Background: in a gel insert, sixteen thin glass tubes hang from soft silicone necks and would swing without a second support. This plate steadies them and ties the insert's two legs together.

Requirements, from the plate's centre and upper face:
- Legs: clear acrylic plates 76 mm wide, inner faces 104 mm apart; the guide plate is bonded between them.
- Tubes: 1.4 mm outside, in two rows at ±17.25 mm, eight to a row at 11.5 mm pitch, centred.
- Each tube is held in its neck 38 mm above, and its free end hangs 34 mm below. The end may swing 0.5 mm at most to any side.
- Tubes are lowered from above by hand; a tip that is 0.8 mm off must still find its way.
- The tank around it is 90 mm wide.
- Immersed in dilute acid, 4 to 50 °C; the tubes must stay visible.
- 300 a year.

With a neck 38 mm above, a hole 0.2 mm larger than the glass is close enough. The 0.1 mm of play per side grows to about 0.1 x 72/44 = 0.16 mm at the free end. So the bore is 1.6 mm, which still lets the glass slide freely.

Each hole opens upward in a 60° countersink of 3.2 mm. It catches a tip that is (3.2 - 1.4)/2 = 0.9 mm off, and is 1.4 mm deep, so 4.6 mm of plain bore remains to guide the tube.

Clear cast acrylic suits the dilute acid, the view and the bond to acrylic legs. The plate is 6 mm thick and takes the legs' full width of 76 mm, which gives a long seam against racking and leaves 7 mm to the tank on each side. It is milled and drilled in one set-up, so that holes and ends share one reference, then annealed before the solvent cement touches it.

The part in build123d (millimetres):

```python
"""Guide plate. Origin at the centre of the underside, z up; the upper face, the brief's datum, is at z = 6."""

from build123d import *

SHEET = 6
WIDTH = 76
SPAN = 104
PER_ROW, TUBE_PITCH, ROW_GAP = 8, 11.5, 34.5
GUIDE_D, GUIDE_MOUTH, GUIDE_CONE = 1.6, 3.2, 60
TUBE_PLACES = [(p.position.X, p.position.Y) for p in GridLocations(ROW_GAP, TUBE_PITCH, 2, PER_ROW)]
ON_BASE = (Align.CENTER, Align.CENTER, Align.MIN)
width = WIDTH
bore = GUIDE_D
mouth = GUIDE_MOUTH
cone = GUIDE_CONE

with BuildPart() as plate:
    Box(width, SPAN, SHEET, align=ON_BASE)
    with Locations((0, 0, SHEET)), Locations(*TUBE_PLACES):
        CounterSinkHole(bore / 2, mouth / 2, counter_sink_angle=cone)

result = plate.part
```
